- Left side panel of a delivery robot, from z 34 up to the head; 3,000 a year. The head's lower edge rises toward the back at 30 degrees, from y -156, z 929.
- Datum: floor between the drive wheels; x left, y back, z up. The body's side bulges from x 220 to 229.5.
- Door leaves end at y -111 and move outward. Above z 821 their edge leans forward, to y -158 at z 926. The back panel covers x below 197.
- A scanner looks out below z 232, from the front edge back to y 62. The sill under its view rises from z 197 in front to z 204.
- M4 threads: (194, 150, 251/589), facing back; (190, -126, 914) and (180, -14, 914), facing up.
- Rubber sockets for 6 mm ball studs, facing outward: (208, -6, 251/589).
- Base tabs at x 209, y ±102, z 41; a skirt is screwed to them over this panel's foot.
- A tab for the rear bumper, 14 mm wide, reaches out under this panel at (204.8, 193), up to z 47.5.
- The tyre's outer face is at x 208. A fixed steel plate inboard offers a rest at x 156.1, (y -64, z 168), and the deck's edge, z 235 to 238, another at x 218, y -90.
- Luggage leans on it with 100 N.

A curved panel about 1 m tall with lugs and bosses suits injection moulding in ABS, with a 3 mm wall.

It must come off for service, yet not rattle. Four lugs take M4 screws, and two ball studs in moulded bosses hold the middle of the front half, where no screw could be reached. The foot has two cups that bear on the base tabs, and the skirt's screws pass through their 5.5 mm holes and clamp them.

The tyre runs close behind the wall. A long moulded prop therefore reaches in to the steel plate and stops 0.3 mm short of it, so luggage presses on the plate and not on the tyre. A short rib does the same at the deck's edge. Upright ribs stiffen the tall areas between the fixings.

The front edge stands 2 mm behind the leaves and has a notch back to y 62 for the scanner. A shallow bevel, 15 mm wide, runs along that edge.

CAD program (CadQuery, mm):

```python
"""Left shell."""

import math
import cadquery as cq

WALL = 3
SEAM = 0.8  # between fixed panels
GAP = 2  # round the leaves
DRAFT = 1
SCREEN_TILT = 30
SCREEN = cq.Plane((0, -92, 1018), (1, 0, 0), (0, -math.sin(math.radians(SCREEN_TILT)), math.cos(math.radians(SCREEN_TILT))))
CROWN_W, CROWN_H = 370, 230
CROWN_FRONT, CROWN_BACK = (SCREEN.toWorldCoords((0, s * CROWN_H / 2, 0)) for s in (-1, 1))
RING = 32  # points round a section
HULL = [
    (-267.5, 15, 269.5, 15, 220, 3.3, 3.7),
    (-267.5, 120, 269.5, 120, 223.5, 3.3, 3.7),
    (-267, 232, 268, 232, 226, 3.3, 3.8),
    (-263, 400, 263, 400, 228, 3.3, 3.8),
    (-256, 564, 256, 564, 229.5, 3.4, 3.9),
    (-248, 700, 247, 700, 229.5, 3.4, 3.9),
    (-238, 815, 232, 835, 228, 3.4, 3.9),
    (-228, 880, 196, 945, 222, 3.4, 3.8),
    (-218, 920, 142, 1030, 214, 3.5, 3.7),
    (-210, 940, 98, 1064, 205, 3.7, 3.6),
    (-201, 953, 48, 1080, 195, 3.9, 3.7),
    (CROWN_FRONT.y, CROWN_FRONT.z, CROWN_BACK.y, CROWN_BACK.z, CROWN_W / 2, 4.2, 3.8),
]
NECK = [
    ((238, -106, 925), (232, -106, 929), (231, -106, 937), (237, -106, 941)),
    ((222, -86, 907), (215, -80, 914), (212, -80, 935), (217, -86, 943)),
    ((225, -56, 871), (212, -44, 883), (206, -44, 946), (214, -54, 960)),
    ((227, -15, 848), (211, -5, 864), (202, -5, 962), (212, -15, 979)),
    ((227, 45, 845), (210, 42, 862), (200, 32, 977), (210, 26, 998)),
    ((224, 105, 845), (205, 92, 862), (193, 66, 990), (202, 62, 1013)),
    ((210, 162, 845), (187, 135, 863), (173, 93, 1002), (182, 94, 1026)),
    ((175, 204, 845), (152, 167, 864), (139, 110, 1010), (145, 115, 1034)),
    ((121, 225, 845), (105, 183, 865), (95, 119, 1014), (100, 124, 1038)),
    ((60, 231, 845), (52, 188, 865), (48, 122, 1016), (50, 128, 1040)),
    ((0, 232, 845), (0, 189, 865), (0, 123, 1016), (0, 129, 1040)),
]
SHOULDER_ROLL = (4, 20)  # out and down
LEAF_EDGE = -110  # middle of the gap between the door leaves and this panel
LEAF_BOTTOM = 232
LEAF_KNEE = 821
KNEE_R = 100
BEVEL_W, BEVEL_DEPTH, BEVEL_RUN_OUT = 15, 1.8, 45  # on the side shells, along the leaves
HEAD_SEAM = 45  # below the glass
BACK_HALF = 197
SHELL_BOTTOM = 34  # behind bumpers and skirts
WELL_FLOOR = 2.5
BUMPER_END_Y = 193  # the screw at the bumper's end
SLOT_END, SLOT_FLOOR, SLOT_LIP, SLOT_FALL = 62, 208, 4, 2.2  # the floor falls toward the front
SKIRT_TAB_X = 209
SKIRT_SCREW_Y = 102
SKIRT_SCREW_Z = 41
REST_PLAY, FOOT_CUP, FOOT_EAR, FOOT_HOLE, PROP_AT, PROP_D = 0.3, (18.6, 14.6), 21, 5.5, (-64, 168), (11, 8.6)
END_TAB_W, END_TAB_TOP = 14, 47.5
ARM_X = 137
CROSS_PIN_L = 32.2
CHEEK_T = 3
CHEEK_X = ARM_X + (CROSS_PIN_L + CHEEK_T) / 2
DECK_TOP, TIER, SHELF_T, SHEET_T = 238, 338, 3, 2
LEVELS = [DECK_TOP + k * TIER for k in range(3)]  # top faces of deck, shelf and roof
TAB_HOLE = 13
SHELL_TAB, SHELL_CLIP, LUG_T = (194, 150), (208, -6), 1.8  # side shells clip into tabs, by ball studs in grommets
SHELL_REST = (218, -90)  # a rib on the deck's edge keeps a side shell off the door gear
ROOF_LUGS = [(190, -126), (180, -14)]
BALL_COLLAR = 2
GROMMET_LIP = 2
GROMMET_L = SHEET_T + 2 * GROMMET_LIP
X, Y, Z = cq.Vector(1, 0, 0), cq.Vector(0, 1, 0), cq.Vector(0, 0, 1)
FAR = 400


def facing(point, way):
    """A place whose z looks along way, and whose x is level."""
    return cq.Plane(cq.Vector(point), X if abs(way.z) > 0.99 else Z.cross(way), way)


def slope(degrees):
    return math.tan(math.radians(degrees))


def bore(place, d, depth=12):
    """A round hole that reaches depth to each side of its place."""
    return cq.Workplane(place).circle(d / 2).extrude(depth, both=True)


def taper(place, d, length, draft=DRAFT):
    return cq.Solid.makeCone(d / 2, d / 2 + length * slope(draft), length, place.origin, place.zDir)


def boss(place, d=7, pilot=2.85, length=60):
    """A cored boss for a thread-forming screw, from its seat out to the wall."""
    return taper(place, d, length, 0.6).cut(taper(place, pilot, length, -0.6))


def rib(start, end):
    """A drafted rib whose crest runs from start to end and whose root lies along x."""
    start, run = cq.Vector(start), cq.Vector(end) - cq.Vector(start)
    side, root = run.cross(X).normalized(), start + X * 30
    section = cq.Wire.makePolygon([start - side * 0.7, start + side * 0.7, root + side * 1.1, root - side * 1.1], close=True)
    return cq.Solid.extrudeLinear(section, [], run)


def lug(place):
    """A drafted tongue from a screw's seat out to the left wall."""
    seat, way = place.origin, place.zDir
    sections = []
    for x in (-7, 50):
        low, high = (12 - x) * slope(0.55), LUG_T + x * slope(0.55)
        side = way.cross(X) * (8 + x * slope(3))
        points = [seat + X * x + side * s + way * z for s, z in ((-1, low), (1, low), (1, high), (-1, high))]
        sections.append(cq.Wire.makePolygon(points, close=True))
    return cq.Solid.makeLoft(sections, True)


def oval(angle, fullness):
    c, s = math.cos(math.radians(angle)), math.sin(math.radians(angle))
    r = (abs(c) ** fullness + abs(s) ** fullness) ** (-1 / fullness)
    return r * c, r * s


def eased(rows, step):
    """More rows, on fair curves through the given ones."""
    gaps = [math.dist(a[:5], b[:5]) for a, b in zip(rows, rows[1:])]
    rates = [[(v - u) / h for u, v in zip(a, b)] for a, b, h in zip(rows, rows[1:], gaps)]
    slopes = [rates[0], *([(p * k + q * h) / (h + k) for p, q in zip(a, b)] for a, b, h, k in zip(rates, rates[1:], gaps, gaps[1:]))]
    slopes.append([2 * r - s for r, s in zip(rates[-1], slopes[-1])])
    out = []
    for a, b, p, q, h in zip(rows, rows[1:], slopes, slopes[1:], gaps):
        count = max(2, round(h / step))
        for t in (i / count for i in range(count)):
            out.append([(1 + 2 * t) * (1 - t) ** 2 * u + t * (1 - t) ** 2 * h * m + t * t * (3 - 2 * t) * v + t * t * (t - 1) * h * n for u, v, m, n in zip(a, b, p, q)])
    return out + [rows[-1]]


def hull(inset=0):
    """The tower, or what lies inset under its surface."""
    rings = []
    for y0, z0, y1, z1, half, *fullness in eased(HULL, 110):
        spots = [oval(a, fullness[0 < a < 180]) for a in (360 * k / RING - 90 for k in range(RING))]
        rings.append([cq.Vector(half * u, (y0 + y1 + v * (y1 - y0)) / 2, (z0 + z1 + v * (z1 - z0)) / 2) for u, v in spots])
    sections = []
    for i, points in enumerate(rings):
        below, above, moved = rings[max(i - 1, 0)], rings[min(i + 1, len(rings) - 1)], []
        for k, p in enumerate(points):
            rise = sum(((b - a).normalized() for a, b in ((below[k], p), (p, above[k])) if a != b), cq.Vector(0, 0, 0))
            q = p - (points[(k + 1) % RING] - points[k - 1]).cross(rise).normalized() * inset
            if i == 0:
                q = cq.Vector(q.x, q.y, p.z)
            if i == len(rings) - 1:
                q = q - SCREEN.zDir * ((q - SCREEN.origin).dot(SCREEN.zDir) + 0.8 * inset)
            moved.append(q)
        sections.append(cq.Wire.assembleEdges([cq.Edge.makeSpline(moved, periodic=True, parameters=list(range(RING + 1)))]))
    return cq.Solid.makeLoft(sections)


def neck_sections(depth):
    rows = [[cq.Vector(*p) for p in r] for r in NECK] + [[cq.Vector(-x, y, z) for x, y, z in r] for r in NECK[-2::-1]]
    rows = [[r[0] + cq.Vector(r[0].x, max(r[0].y, 0), 0).normalized() * SHOULDER_ROLL[0] - Z * SHOULDER_ROLL[1], *r] for r in rows]
    out = []
    for i, r in enumerate(rows):
        run, moved = [b - a for a, b in zip(rows[max(i - 1, 0)], rows[min(i + 1, len(rows) - 1)])], []
        for k, p in enumerate(r):
            m, n = (run[k].cross(r[j + 1] - r[j]).normalized() for j in (max(k - 1, 0), min(k, 3)))
            moved.append(p - (m + n) * (depth / (1 + m.dot(n))))
        out.append([cq.Vector(p.x, r[0].y - depth, p.z) for p in moved] if i in (0, len(rows) - 1) else moved)
    return out


def neck_hollow(depth=0):
    sections = []
    for low, a, b, c, d in neck_sections(depth):
        high, away = d + (d - c).normalized() * 14, cq.Vector(a.x, max(a.y, 0), 0).normalized() * 40
        start, end = b + (a - b) * 0.4, b + (c - b) * 0.1
        sections.append(cq.Wire.assembleEdges([
            cq.Edge.makeBezier([low, a, start]),
            cq.Edge.makeBezier([start, b, end]),
            cq.Edge.makeLine(end, c),
            cq.Edge.makeLine(c, high),
            cq.Edge.makeBezier([high, high + away, low + away, low]),
        ]))
    return cq.Solid.makeLoft(sections)


def skin(inset=0):
    return hull(inset).cut(neck_hollow(inset))


def head_seam(u, lift=0):
    p = SCREEN.toWorldCoords((0, u, lift - HEAD_SEAM))
    return p.y, p.z


SHELL_SEATS = [facing((*SHELL_TAB, z + TAB_HOLE), Y) for z in LEVELS[:2]] + [facing((*spot, LEVELS[2]), Z) for spot in ROOF_LUGS]
CLIP_SEATS = [facing((SHELL_CLIP[0] + (GROMMET_L - SHELF_T) / 2 + BALL_COLLAR, SHELL_CLIP[1], z + TAB_HOLE), X) for z in LEVELS[:2]]
SKIRT_SEATS = [facing((SKIRT_TAB_X, y, SKIRT_SCREW_Z), X) for y in (-SKIRT_SCREW_Y, SKIRT_SCREW_Y)]
SHELL_EDGE = [head_seam(-100, -SEAM), (LEAF_EDGE + GAP / 2, LEAF_KNEE), (LEAF_EDGE + GAP / 2, LEAF_BOTTOM)]


def tab_notch():
    """The tabs for a bumper's ends reach out under the panels here."""
    start, top = BUMPER_END_Y - END_TAB_W / 2 - 4, END_TAB_TOP + 1
    return cq.Workplane("YZ").polyline([(start, 0), (FAR, 0), (FAR, top), (start, top)]).close().extrude(FAR, both=True)


def shell_bevel():
    """What the bevel takes off the left shell's front edge. It runs out under the head."""
    corners = [*SHELL_EDGE[:2], (SHELL_EDGE[2][0], LEAF_BOTTOM - 8)]
    edge = cq.Wire.makePolygon([cq.Vector(0, y, z) for y, z in corners]).fillet(KNEE_R)
    tower, sections = hull(), []
    for k in range(29):
        p, way = edge.positionAt(k / 28), edge.tangentAt(k / 28)
        back = way.cross(X) * math.copysign(1, way.z)
        fade = max(0, 1.1 - (SHELL_EDGE[0][1] - p.z) / BEVEL_RUN_OUT) ** 2
        ends = []
        for u in (-2, BEVEL_W + 5):
            q = p + back * u
            inside = cq.Edge.makeLine(q, q + X * FAR).intersect(tower)
            surface = max(v.X for v in inside.Vertices())
            ends.append(cq.Vector(surface - BEVEL_DEPTH * (1 - fade - u / BEVEL_W), q.y, q.z))
        a, b = ends
        sections.append(cq.Wire.makePolygon([a, b, a + X * 12], close=True))
    return cq.Solid.makeLoft(sections)


front, sill = LEAF_EDGE + GAP / 2, SLOT_FLOOR - SLOT_LIP - 0.5
outline = [(front, SHELL_BOTTOM), (FAR, SHELL_BOTTOM), head_seam(FAR, -SEAM), *SHELL_EDGE,
           (SLOT_END, LEAF_BOTTOM + 2), (SLOT_END, sill), (front, sill - (SLOT_END - front) * slope(SLOT_FALL))]
lugs = [lug(p) for p in SHELL_SEATS]
prop = boss(facing((CHEEK_X + CHEEK_T / 2 + REST_PLAY, *PROP_AT), X), *PROP_D, 70)
rest = rib((*SHELL_REST, LEAF_BOTTOM + 1.5), (*SHELL_REST, DECK_TOP + 1.5))
holds = [*map(boss, CLIP_SEATS), *(taper(p, FOOT_CUP[0], 60) for p in SKIRT_SEATS), prop, rest]
ribs = [rib((x, y, z0), (x + lean, y, z1)) for x, y in ((218, 22), (215, 100)) for z0, z1, lean in ((270, 560, 1), (610, 820, 0))]

side = cq.Workplane("YZ", origin=(100, 0, 0))
ears = side.pushPoints([(y, SKIRT_SCREW_Z) for y in (SKIRT_SCREW_Y, -SKIRT_SCREW_Y)]).circle(FOOT_EAR / 2).extrude(FAR)
back_panel = cq.Workplane("XY").box(BACK_HALF + SEAM, 2 * FAR, 4 * FAR, centered=False).val().cut(*lugs)

shell = (
    side.polyline(outline).close().extrude(FAR)
    .edges(cq.selectors.NearestToPointSelector((100 + FAR / 2, front, LEAF_KNEE))).fillet(KNEE_R)
    .edges("|X").filter(lambda e: abs(e.Center().y - SLOT_END) < 1).fillet(4)
    .union(ears)
    .cut(back_panel)
    .intersect(cq.Workplane(obj=skin()))
    .cut(skin(WALL).cut(*lugs, *holds, *ribs))
    .cut(shell_bevel())
    .cut(tab_notch())
)
for seat in SHELL_SEATS:
    shell = shell.cut(bore(seat, 4.5, 3))
for seat in SKIRT_SEATS:
    shell = shell.cut(taper(facing(seat.origin + X * WELL_FLOOR, X), FOOT_CUP[1], 60)).cut(bore(seat, FOOT_HOLE))

result = shell
```
